This piece turns a thin blown bottle into one that a spray head can screw on. Depths count down from its sealing rim.

- **Bottle:** clear PET, 0.4 mm wall. Its mouth is 38.6 mm inside and 39.4 mm outside, with its edge at 22.5 mm. The joint must be permanent and tight.
- **Closure:** finish 28/400, with the thread 27.1 to 27.6 mm over the crest, 24.7 to 25.3 mm at the root, pitch 4.23 mm. The closure's skirt reaches down to 9.35 mm.
- **Gasket:** foam, 19 to 25.2 mm across, pressed on the rim.
- **Head:** a 19.8 mm ring hangs 1.5 mm into the bore, and a 4.5 mm tube passes through.

Closing at 1.5 N m pulls on the thread with 250 N. Contents are cold water, cleaners and disinfectant. Yearly number: 2,000,000.

The gasket needs a flat, unbroken rim and the thread a solid wall, so I injection mould this piece. Clear copolyester matches the PET bottle and can be spin welded to it.

A spigot 38.6 mm across and 3 mm long enters the mouth, and a step lands on the bottle's edge. The butt on that step is the sure weld; the lap round the spigot adds to it. The spigot's wall is 1.1 mm.

The thread is 27.5 mm over the crest and 25 mm at the root, one and a half turns. A 21.7 mm bore clears the head's ring by about 1 mm a side and leaves 1.65 mm of wall under the thread: 250 N / 121 mm² = 2 MPa.

The mould's halves form the thread and a 31 mm support ring below it. A slide from above forms the rim, so no seam crosses the seal. A second slide forms the bore from below, and the bore widens slightly that way.

The model, in FreeCAD:

```python
"""Neck; z counts up from the bottle's foot, and the sealing rim lies at BOTTLE_H."""

from math import radians, sin, tan
import FreeCAD as App
import Part
from FreeCAD import Vector

BOTTLE_H = 196.5
BOTTLE_WALL = 0.4
GRIP_TOP = (19.7, 177.5)
RING_R, RING_T, RING_Z = 15.5, 2, 182.5  # support ring
SEAM_Z, LAP, LAP_WALL = 174, 3, 1.1  # the weld
NECK_T, NECK_E, NECK_I, NECK_PITCH = 27.5, 25, 21.7, 4.23  # bottle finish 28/400: crest, root, bore, six threads an inch
NECK_START = 8.7  # the thread's lower end, below the rim
NECK_THREAD = dict(root=NECK_E / 2, crest=NECK_T / 2, width=1, flank=30, pitch=NECK_PITCH, start=BOTTLE_H - NECK_START, spans=[(0, 0.5), (0.5, 1), (1, 1.5)])


def round_off(outline, corners):
    """Fillets the outline at each (corner, radius)."""
    radii = dict(corners)
    points = [Vector(x, 0, z) for x, z in outline]
    arcs, starts, ends = [], [], []
    for i, point in enumerate(points):
        radius = radii.get(outline[i], 0)
        start = end = point
        if radius:
            back = (points[i - 1] - point).normalize()
            ahead = (points[(i + 1) % len(points)] - point).normalize()
            half = back.getAngle(ahead) / 2
            start = point + back * (radius / tan(half))
            end = point + ahead * (radius / tan(half))
            middle = point + (back + ahead).normalize() * (radius / sin(half) - radius)
            arcs.append(Part.Arc(start, middle, end).toShape())
        else:
            arcs.append(None)
        starts.append(start)
        ends.append(end)
    edges = []
    for i, arc in enumerate(arcs):
        if arc:
            edges.append(arc)
        edges.append(Part.LineSegment(ends[i], starts[(i + 1) % len(points)]).toShape())
    return Part.Face(Part.Wire(edges))


def ridges(thread):
    """The lengths of a right-hand thread's ridge, with its root sunk into the wall."""
    crest, half, pitch = thread["crest"], thread["width"] / 2, thread["pitch"]
    root = thread["root"] - 0.2
    foot, lengths = half + (crest - root) * tan(radians(thread["flank"])), []
    for first, last in thread["spans"]:
        helix = Part.makeHelix(pitch, pitch * (last - first), root)
        helix.rotate(Vector(0, 0, 0), Vector(0, 0, 1), 360 * first)
        helix.translate(Vector(0, 0, first * pitch))
        lengths.extend(helix.Edges)
    profile = Part.makePolygon([
        Vector(x, 0, z) for x, z in [(root, -foot), (crest, -half), (crest, half), (root, foot), (root, -foot)]
    ])
    ridge = Part.Wire(lengths).makePipeShell([profile], True, True)
    ridge.translate(Vector(0, 0, thread["start"]))
    return ridge


(edge, top), root, bore = GRIP_TOP, NECK_E / 2, NECK_I / 2
lap, under = edge - BOTTLE_WALL, RING_Z - RING_T
corners = [  # shoulder, support ring and sealing land, each with its radius
    (GRIP_TOP, 3.5), ((root, top + 1), 1), ((root, under), 0.5), ((RING_R, under + 0.1), 0.8), ((RING_R, RING_Z - 0.1), 0.8), ((root, RING_Z), 0.5),
    ((root, BOTTLE_H), 0.2), ((bore, BOTTLE_H), 0.2), ((bore + 0.2, top - 0.2), 2), ((lap - LAP_WALL, top - 1.1), 2),
]
outline = [  # its spigot lies in the bottle's mouth, up to a step
    (lap - LAP_WALL + 0.1, SEAM_Z - LAP), (lap - 0.3, SEAM_Z - LAP), (lap, SEAM_Z - LAP + 0.6), (lap, SEAM_Z), (edge, SEAM_Z),
    *[corner for corner, _ in corners],
]
wall = round_off(outline, corners)
neck = wall.revolve(Vector(0, 0, 0), Vector(0, 0, 1), 360)
neck = neck.fuse(ridges(NECK_THREAD)).removeSplitter()

result = neck
Part.show(result)
```
